- One of two side plates of a lift table's inner scissor frame. The frame turns about its front end, and a ram raises it from 5° to 61°.
- Datum: the front pivot's centre, with distances along the arm's line.
- At 0: a cross tube, 42.4 mm outside, holds the pivot bushes.
- At 118 mm: a 60 x 60 mm beam butts against the inner face and brings in the ram's force.
- At 170 mm, 55 mm above the arm's line: the ram's pin, in lugs on that beam.
- At 375 mm: a 20 mm pin joins the other frame, through a 28 mm boss on the outer face.
- At 750 mm: a 25 mm shaft carries the deck's rollers. Flat bars under the deck pass 17 mm above its centre at every height.
- Loads per arm: 15 kN forward against the cross tube; up to 2,450 N down at the roller shaft.
- Indoors, oily; 4,000 a year.

Bending peaks at the ram beam: 2,450 N x 632 mm = 1,550 Nm. A plate 10 mm thick and 78 mm deep sees 153 MPa there, so I use S355. That depth also leaves 9 mm above and below the beam's middle for the weld, and 7 mm at its rounded front corners. The arm stays 78 mm deep as far as the ram's pin, at 170 mm, then tapers toward the roller end.

Both ends are open saddles, so tube and shaft can be laid in and welded. The front one sits behind the cross tube, so the 15 kN thrust presses plate against tube instead of pulling on the weld.

The rear saddle holds the shaft from below and opens upward and back. The arm's end is centred 5 mm below the shaft, so it rises no more than 13 mm above the shaft's centre and clears the deck's bars at every angle.

The outline is laser cut. The middle hole is reamed together with its boss after welding, so that the pin runs true.

The part in FreeCAD (millimetres):

```python
"""Inner arm."""

import math

import FreeCAD as App
import Part
from FreeCAD import Vector

ARM_L = 750
PLATE_T = 10
PIN_D = 20
PIVOT_TUBE_D = 42.4
SHAFT_D = 25
SADDLE_ANGLE = 130
BOX = 60
BOX_AT = 118
LUG_AT = 170


def hull(*circles):
    """The outline drawn tight round a row of circles, each given as x, y, radius."""
    # out along one side of the row and back along the other
    ring = circles + circles[-2:0:-1]
    normals = [
        math.atan2(y2 - y1, x2 - x1) - math.acos((r1 - r2) / math.hypot(x2 - x1, y2 - y1))
        for (x1, y1, r1), (x2, y2, r2) in zip(ring, ring[1:] + ring[:1])
    ]
    arcs = []
    for i, (x, y, r) in enumerate(ring):
        first = normals[i - 1]
        sweep = (normals[i] - first) % (2 * math.pi)
        arcs.append([
            Vector(x + r * math.cos(a), y + r * math.sin(a), 0)
            for a in (first, first + sweep / 2, first + sweep)
        ])
    edges = []
    for arc, following in zip(arcs, arcs[1:] + arcs[:1]):
        edges.append(Part.Arc(*arc).toShape())
        edges.append(Part.LineSegment(arc[-1], following[0]).toShape())
    return Part.Face(Part.Wire(edges))


outline = hull((0, 0, 27), (-BOX_AT, 0, 39), (-LUG_AT, 0, 39), (5 - ARM_L, -5, 18))
plate = outline.extrude(Vector(0, 0, PLATE_T))
plate.translate(Vector(0, 0, -PLATE_T / 2))

# saddle on the pivot tube
pivot_end = Part.makeBox(BOX, BOX, PLATE_T, Vector(-6, -BOX / 2, -PLATE_T / 2))
pivot_tube = Part.makeCylinder(PIVOT_TUBE_D / 2, 2 * PLATE_T, Vector(0, 0, -PLATE_T))

# saddle under the roller shaft, which passes below the deck's ribs
shaft_saddle = hull((0, 0, SHAFT_D / 2), (SHAFT_D, 0, SHAFT_D / 2)).extrude(
    Vector(0, 0, 2 * PLATE_T)
)
shaft_saddle.Placement = App.Placement(
    Vector(-ARM_L, 0, -PLATE_T), App.Rotation(Vector(0, 0, 1), SADDLE_ANGLE)
)

pin_hole = Part.makeCylinder(PIN_D / 2, 2 * PLATE_T, Vector(-ARM_L / 2, 0, -PLATE_T))

result = plate.cut(pivot_end).cut(pivot_tube).cut(shaft_saddle).cut(pin_hole)
Part.show(result)
```
